This is the end wall of an outdoor generator enclosure, 1,016 mm wide, through which 4 m³/s of air enters. Datum: middle of its front, on the skid; y runs inward. Its sides reach back to y = 160, where doors begin. M6 bolts come up through the skid at x = ±486, y = 70 and 130. The roof meets it at z = 1,611, sloping 45 degrees in front (M6 at x = 0, ±392) and 25 degrees at the sides (M6 at y = 115), each bolt 25 mm up the slope. At each front corner, between the two slopes, a cap is welded onto the wall's top edge at z = 1,608.5. Fifteen rain blades, 890 mm wide, stand behind the front at 102 mm pitch, the first at z = 63, each with a 14 mm lip hanging down at y = 2.5. Each side takes five 4 mm rivets for the blades' frame at y = 56, and eight M6 screws for the door frame at y = 123. Passers-by may lean on it. 1,000 a year.

Rain, people and a large air flow all meet this wall. I make it from one sheet of 2 mm 5052 aluminium, which bends well and doesn't rust at its many cut edges. It is laser cut, bent on the brake and powder coated, with no tool of its own.

The sheet wraps round both front corners at 46 mm radius, so the corners have no seam and no sharp edge. The sides' foot flanges sit on the skid's two rails; the front's hangs free between the rails and stiffens the lower edge. Flanges at the top lean at 45 and 25 degrees to meet the roof.

Fifteen slots, 876 wide and 86 high (the top one 91), follow the blades' pitch. They open about 1.1 m², so the air enters at under 4 m/s. The 16 mm bars between them hide the blades' 14 mm lips. A bar alone is too weak to lean on: 16 x 2 mm over 876 mm, it yields at about 19 N in its middle. It gives 0.5 mm and then rests on the lip behind it, so the blades have to carry whoever leans here. Beside the slots, 24 mm of flat sheet remains before the corner bend. Two notches under the lowest slot let out only part of the water: the lip behind them ends 3 mm below their lower edge. What drips off it lands on the front's foot flange and runs off the inner edge to the ground.

The model, in CadQuery:

```python
"""Intake hood."""

import math
import cadquery as cq

LEFT, RIGHT = -1, 1
SIDES = (LEFT, RIGHT)
SKID_H = 175
WIDTH = 1016
EAVE = 1786
HALF = WIDTH / 2
T, R = 2, 2  # sheet and inside bend radius
SET = T + R
WALL_H = EAVE - SKID_H
WRAP, CORNER_R = 160, 46
FLANGE = 42
SCREW_IN = 22
ROOF_PITCH = 25
HIP_PITCH = 45
HIP_HALF = 410
SLOTS, SLOT_PITCH, SLOT_W, SLOT_H, SLOT_Z, SLOT_R = 15, 102, 876, 86, 239, 22
NOTCH_X, NOTCH_W = 228, 225
SLOT_STEP, SLOT_STEP_R = (18, 4), 16  # the shoulder in each lower corner of every slot but the lowest
WRAP_SCREW_Y, WRAP_SCREW_Z = 123, [390 + 205 * k for k in range(7)] + [1728]
WRAP_RIVET_Y, WRAP_RIVET_Z = 56, (323, 712, 1032, 1442, 1731)


def sin(degrees):
    return math.sin(math.radians(degrees))


def cos(degrees):
    return math.cos(math.radians(degrees))


def tan(degrees):
    return math.tan(math.radians(degrees))


def outline(points):
    """Sketch of a closed outline; a third number rounds that corner."""
    sketch = cq.Sketch().polygon([p[:2] for p in points + points[:1]])
    for p in points:
        if len(p) > 2 and p[2]:
            corner = cq.NearestToPointSelector((p[0], p[1], 0))
            sketch = sketch.vertices(corner).fillet(p[2]).reset()
    return sketch


def folded(path, r=R):
    """Section of a bent sheet. The path follows the outer face, the metal lies to its left, and every bend turns left."""
    ways = [(cq.Vector(*b) - cq.Vector(*a)).normalized() for a, b in zip(path, path[1:])]
    near, far = [], []
    for k, (x, y) in enumerate(path):
        before, after = ways[max(k - 1, 0)], ways[min(k, len(ways) - 1)]
        shift = cq.Vector(0, 0, 1).cross(before + after) * (T / (1 + before.dot(after)))
        bend = 0 < k < len(path) - 1
        near.append((x, y, r + T if bend else 0))
        far.append((x + shift.x, y + shift.y, r if bend else 0))
    return outline(near + far[::-1])


EAVE_SET = SET * tan((90 - ROOF_PITCH) / 2)
RIVET_PLAY = 0.3  # as cut; the powder coat takes half of it
RIVET_D = 4 + RIVET_PLAY
CLEARANCE_D = 6.6  # M6
CLINCH_D = 8.7  # shank of an M6 clinch nut


def eave_path(height, pitch=ROOF_PITCH):
    """The flange that a roof bevel is screwed to, down to the top of its wall."""
    return [(FLANGE * cos(pitch), height + FLANGE * sin(pitch)), (0, height)]


def intake_slot(height, crown_r, stepped=True):
    w, (step_w, step_h) = SLOT_W / 2, SLOT_STEP
    foot = [(w - step_w, 0), (w - step_w, step_h), (w, step_h, SLOT_STEP_R)] if stepped else [(w, 0)]
    half = [*foot, (w, height, crown_r)]
    section = outline([*half, *[(-x, *rest) for x, *rest in half[::-1]]])
    return cq.Workplane("XZ", origin=(0, T, 0)).placeSketch(section).extrude(T)


sill, head = SLOT_Z - SKID_H, SLOT_Z - SKID_H + (SLOTS - 1) * SLOT_PITCH + SLOT_H + 5

body = (
    cq.Workplane("XY", origin=(0, 0, SET))
    .placeSketch(folded([(-HALF, WRAP), (-HALF, 0), (HALF, 0), (HALF, WRAP)], CORNER_R - T))
    .extrude(WALL_H - EAVE_SET - SET)
)
for half_length, path in (
    (HIP_HALF, [*eave_path(WALL_H, HIP_PITCH), (0, WALL_H - 10)]),
    (440, [(0, 10), (0, 0), (30, 0)]),
):
    flange = cq.Workplane("YZ", origin=(-half_length, 0, 0)).placeSketch(folded(path)).extrude(2 * half_length)
    body = body.union(flange)
for start, path in (
    (72, [*eave_path(WALL_H), (0, WALL_H - 10)]),
    (54, [(0, 10), (0, 0), (FLANGE, 0)]),
):
    flange = (
        cq.Workplane("XZ", origin=(0, WRAP - 8, 0))
        .placeSketch(folded([(x - HALF, z) for x, z in path]))
        .extrude(WRAP - 8 - start)
    )
    body = body.union(flange).union(flange.mirror("YZ"))

lowest, *middle, highest = [sill + SLOT_PITCH * k for k in range(SLOTS)]
body = body.cut(intake_slot(SLOT_H, SLOT_R, stepped=False).translate((0, 0, lowest)))
slot = intake_slot(SLOT_H, SLOT_R)
for z in middle:
    body = body.cut(slot.translate((0, 0, z)))
body = body.cut(intake_slot(head - highest, 0).translate((0, 0, highest)))
for low, high in ((sill - 12, sill), (head, head + 6)):  # drain notches under the lowest slot, and a shallow pair over the highest
    notches = (
        cq.Workplane("XZ", origin=(0, T, 0))
        .pushPoints([(side * NOTCH_X, (low + high) / 2) for side in SIDES])
        .rect(NOTCH_W, high - low)
        .extrude(T)
    )
    body = body.cut(notches)

# screws and rivets of the wrap, through both sides
for d, y, heights in (
    (CLEARANCE_D, WRAP_SCREW_Y, WRAP_SCREW_Z),
    (RIVET_D, WRAP_RIVET_Y, WRAP_RIVET_Z),
):
    holes = (
        cq.Workplane("YZ", origin=(-WIDTH, 0, 0))
        .pushPoints([(y, z - SKID_H) for z in heights])
        .circle(d / 2)
        .extrude(2 * WIDTH)
    )
    body = body.cut(holes)

# clinch nuts in the feet
feet = (
    cq.Workplane("XY", origin=(0, 0, -T))
    .pushPoints([(side * (HALF - SCREW_IN), 100 + y) for side in SIDES for y in (-30, 30)])
    .circle(CLINCH_D / 2)
    .extrude(3 * T)
)
body = body.cut(feet)

# clinch nuts under the hip and the eaves
hip = cq.Plane(origin=(0, 0, WALL_H), xDir=(1, 0, 0), normal=(0, -sin(HIP_PITCH), cos(HIP_PITCH)))
body = body.cut(
    cq.Workplane(hip)
    .workplane(offset=-2 * T)
    .pushPoints([(x, 25) for x in (-392, 0, 392)])
    .circle(CLINCH_D / 2)
    .extrude(3 * T)
)
for side in SIDES:
    eave = cq.Plane(
        origin=(side * (HALF - 25 * cos(ROOF_PITCH)), 115, WALL_H + 25 * sin(ROOF_PITCH)),
        xDir=(0, 1, 0),
        normal=(side * sin(ROOF_PITCH), 0, cos(ROOF_PITCH)),
    )
    body = body.cut(cq.Workplane(eave).workplane(offset=-2 * T).circle(CLINCH_D / 2).extrude(3 * T))

result = body
```
